This is the body of the two strongest joints of a robot arm, 2,000 a year. Measure from where the joint's axis crosses the next link's axis, square to it. Toward the output it holds a crossed roller bearing, Ø80 mm, from 39 to 52 mm, and a fixed gear ring, Ø70 × 7.5, whose back lies at 8.2 mm and which has sixteen M3 screws on Ø62. A rotor bearing, Ø37 × 4, straddles the datum, from 2.7 mm on the output side to 1.3 mm on the rear side. Toward the rear come a stator, Ø70 × 10, from 7.3 mm and a rear plate, Ø94, at 23.3 mm with four M3 studs on Ø84. The next link enters sideways with a spigot Ø91.95 and sixteen radial M3 screws, 64 mm from the joint's axis. A 5 mm cable bundle passes from the rear into that link. A clamp ring, Ø95.5, holds the roller bearing with eight M3 screws on Ø88 and is sealed by an O-ring, Ø80 × 1.5. A rotor seal, Ø40 × 4, sits from 7.7 to 3.7 mm on the output side. A cap closes the rear along a rim that slants by 15° and crosses the joint's axis at 40.3 mm. A rubber band, 9 mm wide and 1.5 mm thick, covers the radial screws. A 2 mm gauge pin in the barrel's output end sets the joint's zero. Peak torque is 113 N m. The outside is wiped with wet cloths.

Two crossing barrels with a hollow between them call for a casting. A356 in a gravity die suits 2,000 a year and can be aged to T6 before boring; paint covers the outside.

The barrel is Ø102, with walls of about 3 to 3.5 mm round the bores at both ends. An 8 mm blend joins the branch to it. The branch is cored out and opens into the rear room, which gives the cables their way; a sleeve about 5 mm thick still backs the stator there.

A bulkhead 9.5 mm thick carries the gear ring on one side. Its M3 threads are blind, so grease cannot creep along the screws to the motor. The gear ring's seat and the front rotor bearing's bore are cut in one set-up, because they must share one axis.

The branch ends in a lip 3.5 mm thick for the spigot. When the peak torque twists the branch, each radial screw carries 113,000 / 46 / 16 = 154 N, and a slot in the lip takes a dowel that clocks the next link.

The part in CadQuery (millimetres):

```python
"""Large housing."""

import math
import cadquery as cq

BAND_W, BAND_T = 9, 1.5
LIP_T, LIP_L, LEDGE = 3.5, 8.5, 3
SEAM_SINK = 0.2  # screw heads under the lip's skin
SEAM_SLOT_W = 3.04
SEAM_SLOT_L = 6
ZERO_D, ZERO_DEPTH, ZERO_Z, ZERO_ANGLE = 2, 3, 7, 270  # a gauge in this hole of the housing and in the slot of the lip that the joint's output enters sets the axis's zero
GLUE = 0.05
LEAD_IN = 0.5
SLIP = 0.01
SLANT = 15
CAP_DEPTH = 25
CAP_WALL = 2
NOTCH_DEPTH = 5
BLEND = 8  # between barrel and branch
CUFF_OUT, CUFF_BACK, CUFF_RISE, CUFF_SLOPE = 0.5, 2.5, 0.4, 0.5  # raised output end of a barrel: its length at the back, what it gains on the flanks for each mm of radius, its edge's slope
WALL, CLAMP_T, CLAMP_SCREWS, SEAL_W, BALL_W, PLATE_T = 3.5, 5, 8, 4, 4, 5
SHAFT_COLLAR = 2
CLAMP_SPIGOT, CLAMP_GAP = 0.7, 0.5
CLAMP_GLAND = (1.8, 1.25)
PLATE_SEAT, PLATE_STEP = 6, 0.5
METRIC = {3: (0.5, 3.4, 5.5, 2.5)}
CSK_D = 6.72  # ISO 10642 M3

# z runs along the joint's axis from the output to the cap, x along its branch
d = 102  # barrel
front = 62  # branch axis to the band at the output
branch = 64  # barrel axis to the band on the branch
seam_screws = 16
cap_angles = (45, 135, 225, 315)
cap_pcd = 84
gear = 20  # strain wave set
spline_d = 70
spline_w = 7.5
spline_pcd = 62
spline_screws = 16
cup_l = 28.8
roller = (50, 80, 13)  # crossed roller bearing: bore, outside, width
journals = (30, 25)  # rotor bearings: front and rear bore
stator_d = 70
stack = 10
winding = 5
pillar = 30
SPLINE_TAP = (7, 7.8)
CLAMP_TAP = (6, 7.5)
PILLAR_TAP = (6, 7.5)


def cos(a):
    return math.cos(math.radians(a))


def tan(a):
    return math.tan(math.radians(a))


def ball_d(bore):
    """Outside of a ball bearing of the 67 series."""
    return bore + (7 if bore >= 20 else 6)


r = d / 2
lip_r = r - BAND_T
socket_r = lip_r - LIP_T
room_r = r - WALL
pitch_d = 2.54 * gear
clamp_pcd = roller[1] + 8
clamp_d = clamp_pcd + 7.5
ball_r = ball_d(journals[0]) / 2 + SLIP / 2
rotor_seal_d = journals[0] + 10
plate_r = room_r - PLATE_STEP
sleeve_r = stator_d / 2 + 5  # wall round the stator, inside the branch
# stations along the axis
face = -front + BAND_W / 2 + 0.5
roller_z = face + CLAMP_T
recess_z = roller_z - CLAMP_SPIGOT + CLAMP_GAP
gland_z = roller_z - CLAMP_SPIGOT + CLAMP_GLAND[1]
cup_z = roller_z + roller[2] + SHAFT_COLLAR
bulkhead = cup_z + cup_l
spline_z = bulkhead - spline_w
seal_z = bulkhead + 0.5
ball_z = seal_z + SEAL_W + 1
stack_z = ball_z + BALL_W + 1 + winding
plate_z = stack_z + stack + winding + 1
brake_z = plate_z + PLATE_T
top = brake_z + pillar + CAP_WALL + NOTCH_DEPTH
socket = cq.Plane(origin=(branch, 0, 0), xDir=(0, 0, 1), normal=(1, 0, 0))


def spaced(count, half_step=False):
    return [360 / count * (k + half_step / 2) for k in range(count)]


def ring(pcd, angles, z=0, flip=False):
    """Places on a bolt circle, looking along +z, or along -z if flipped."""
    return [cq.Location((0, 0, 0), (0, 0, 1), a) * cq.Location((pcd / 2, 0, z), (1, 0, 0), 180 if flip else 0) for a in angles]


def radial(r, angles, z=0):
    """Places round a barrel, looking outward."""
    return [cq.Location((0, 0, 0), (0, 0, 1), a) * cq.Location((r, 0, z), (0, 1, 0), 90) for a in angles]


def turned(*corners):
    """Round piece about z from its half section: corners (r, z), or (r, z, chamfer); a negative chamfer is a radius."""
    points = [c[:2] for c in corners]
    sketch = cq.Sketch().polygon(points + points[:1])
    for r, z, size in (c for c in corners if len(c) == 3):
        corner = sketch.reset().vertices(cq.selectors.NearestToPointSelector((r, z, 0)))
        sketch = corner.chamfer(size) if size > 0 else corner.fillet(-size)
    return cq.Workplane("XZ").placeSketch(sketch.reset()).revolve(360, (0, 0, 0), (0, 1, 0))


def at(places, tool):
    """Copies of a tool at the places."""
    return cq.Compound.makeCompound([tool.val().moved(p) for p in places])


def tapped_holes(places, d, thread, drill):
    """Blind tapped holes that go in against each place's z."""
    core = (d - METRIC[d][0]) / 2
    return at(places, turned((0, 1), (d / 2, 1), (d / 2, -thread), (core, -thread), (core, -drill), (0, -drill - core * tan(31))))


def pin_holes(places, d, depth):
    """Blind reamed holes, which end in the drill's point."""
    return at(places, turned((0, 1), (d / 2, 1), (d / 2, -depth), (0, -depth - d / 2 * tan(31))))


def sunk_holes(places, depth):
    """Countersunk holes for M3; each place is the top of the screw's head."""
    r = METRIC[3][1] / 2
    return at(places, turned((0, 0.5), (CSK_D / 2 + 0.5, 0.5), (r, r - CSK_D / 2), (r, -depth), (0, -depth)))


def barrel(r):
    return cq.Workplane("XY").cylinder(2 * d, r).rotate((0, 0, 0), (0, 0, 1), 180)


def cuff():
    """The raised output end of a barrel. Its saddle-shaped edge is where an oval cone leaves the cylinder, so it draws from the die."""
    cuff_r, rise = r + CUFF_OUT, CUFF_RISE * r
    low, high = -12, rise + 3
    return (
        cq.Workplane("XY", origin=(0, 0, face + CUFF_BACK + low))
        .ellipse(cuff_r - CUFF_SLOPE * low, cuff_r - CUFF_SLOPE * (low - rise))
        .workplane(offset=high - low)
        .ellipse(cuff_r - CUFF_SLOPE * high, cuff_r - CUFF_SLOPE * (high - rise))
        .loft(ruled=True)
        .intersect(barrel(cuff_r))
    )


def barrel_and_branch():
    """The T of a joint, longer than needed at its three ends."""
    arm = cq.Workplane("XY").cylinder(d, r - 0.25, centered=(True, True, False)).rotate((0, 0, 0), (0, 1, 0), 90)
    return barrel(r).union(arm).edges("%BSPLINE").fillet(BLEND).union(cuff())


def branch_pocket():
    """Cored room of the branch. It opens into the room under the cap, as the way of the harness."""
    start, floor = cap_pcd / 2 * cos(cap_angles[0]) + 5.5, branch - BAND_W / 2
    wide, narrow = r - 4.75, socket_r - LEDGE
    room = turned((0, start), (wide, start, -3), (wide, floor - 5, -2), (narrow, floor - 2.5), (narrow, floor + 30), (0, floor + 30))
    sleeve = turned((0, -d), (clamp_pcd / 2 + 3, -d), (clamp_pcd / 2 + 3, cup_z), (sleeve_r, cup_z + 6), (sleeve_r, d), (0, d))
    return room.rotate((0, 0, 0), (0, 1, 0), 90).cut(sleeve)


def housing_bores():
    """Corners of the stepped bore from the output face to the cap."""
    seal_r, stator_r = rotor_seal_d / 2, (stator_d + GLUE) / 2
    recess, roller_r, spline_r = clamp_d / 2 + 0.1, roller[1] / 2, spline_d / 2
    seat, floor, web, step = roller_z + roller[2], ball_z + BALL_W, seal_z + SEAL_W, plate_z + PLATE_SEAT
    gland = roller_r + CLAMP_GLAND[0]
    return [(recess, face - 1), (recess, recess_z), (gland, recess_z), (gland, gland_z), (roller_r, gland_z, 0.3), (roller_r, seat),
            (spline_r + 0.5, seat), (spline_r + 0.5, spline_z - 0.5), (spline_r, spline_z), (spline_r, bulkhead),
            (pitch_d / 2 + 1, bulkhead), (pitch_d / 2 + 1, seal_z), (seal_r, seal_z, LEAD_IN), (seal_r, web), (ball_r, web),
            (ball_r, floor, LEAD_IN), (stator_r - 1, floor), (stator_r - 1, stack_z), (stator_r, stack_z), (stator_r, plate_z, LEAD_IN),
            (plate_r, plate_z), (plate_r, step - PLATE_STEP), (room_r, step), (room_r, top)]


def socket_lip():
    """The lip that takes the next spigot, about its band's middle, with its countersunk holes and the slot on its x for the spigot's dowel."""
    root, end = -BAND_W / 2, LIP_L - BAND_W / 2
    slot = (
        cq.Workplane("XY")
        .box(LIP_T + 2, SEAM_SLOT_W, SEAM_SLOT_L, centered=(True, True, False))
        .translate((lip_r - LIP_T / 2, 0, end - SEAM_SLOT_L))
    )
    return (
        turned((lip_r, root), (lip_r, end), (socket_r, end, LEAD_IN), (socket_r, root))
        .cut(sunk_holes(radial(lip_r - SEAM_SINK, spaced(seam_screws, True)), LIP_T + 0.5))
        .cut(slot)
    )


def zero_place():
    """It lines up with the slot of the lip that the output enters when the arm's base joint stands at 0, or its shoulder joint a quarter turn from the upright, stretched arm."""
    return radial(r + CUFF_OUT, [ZERO_ANGLE], face + ZERO_Z)[0]


# side view between the output face, the slanted rim and the end of the branch
branch_end = branch - BAND_W / 2
rim_z = top - CAP_DEPTH
outline = (
    cq.Workplane("XZ")
    .polyline([(-d, face), (branch_end, face), (branch_end, rim_z + branch_end * tan(SLANT)), (-d, rim_z - d * tan(SLANT))])
    .close()
    .extrude(d, both=True)
)

housing = (
    barrel_and_branch()
    .intersect(outline)
    .cut(branch_pocket())
    .cut(turned((0, face - 1), *housing_bores(), (0, top)))
    .union(cq.Workplane(obj=socket_lip().val().moved(cq.Location(socket))))
    .cut(tapped_holes(ring(clamp_pcd, spaced(CLAMP_SCREWS, True), recess_z, flip=True), 3, *CLAMP_TAP))
    .cut(tapped_holes(ring(spline_pcd, spaced(spline_screws), bulkhead, flip=True), 3, *SPLINE_TAP))
    .cut(tapped_holes(ring(cap_pcd, cap_angles, plate_z), 3, *PILLAR_TAP))
    .cut(pin_holes([zero_place()], ZERO_D, ZERO_DEPTH))
)

result = housing
```
